Dust must not bypass the fine filter in a robot vacuum's container. The filter's frame has a flat back, 74 x 54 mm, with air openings that reach 33.7 mm sideways and 23.5 mm up and down from its centre. It stands parallel to the container's smooth back wall, 2.7 mm away, and a wedge in the guides presses it there. In that wall is the air outlet, 25 mm in diameter, centred 5.25 mm above the frame's centre. Design the seal between frame and wall. It travels with the filter, which the owner pulls up and out to clean. The wedge tapers by only 1.55 degrees, so a seal squeezed by 1.3 mm slides about 48 mm on the wall each time before it comes free. The pressure across it is at most about 800 Pa. The guides leave only 0.3 mm beyond the frame at each side. Quantity: 50,000 a year.

At 800 Pa almost anything soft seals; what matters is following an uneven gap with little force. Foam 4 mm thick, squeezed to 2.7 mm, is compressed by a third and can make up for bent frames and moulding errors.

The ring has the frame's own outline, 74 x 54 mm, so it is easily lined up by eye when it is stuck on, and nothing stands out to catch in the guides. It is 4 mm wide, as wide as it is thick, so it doesn't fold over when it slides along the wall. That leaves a window of 66 x 46 mm, which covers the edges of the openings by less than a millimetre and lies well outside the 25 mm outlet.

Corners are 2 mm inside and out. One stroke of a steel-rule die cuts it from sheet.

The part in CadQuery (millimetres):

```python
"""Filter gasket."""

import cadquery as cq

FOAM_T = 4
FILTER_X = 37
FILTER_H = 54

x, y = FILTER_X, FILTER_H / 2

opening = (
    cq.Workplane("XY")
    .rect(2 * (x - FOAM_T), 2 * (y - FOAM_T))
    .extrude(FOAM_T)
    .edges("|Z")
    .fillet(2)
)

result = (
    cq.Workplane("XY")
    .rect(2 * x, 2 * y)
    .extrude(FOAM_T)
    .edges("|Z")
    .fillet(2)
    .cut(opening)
)
```
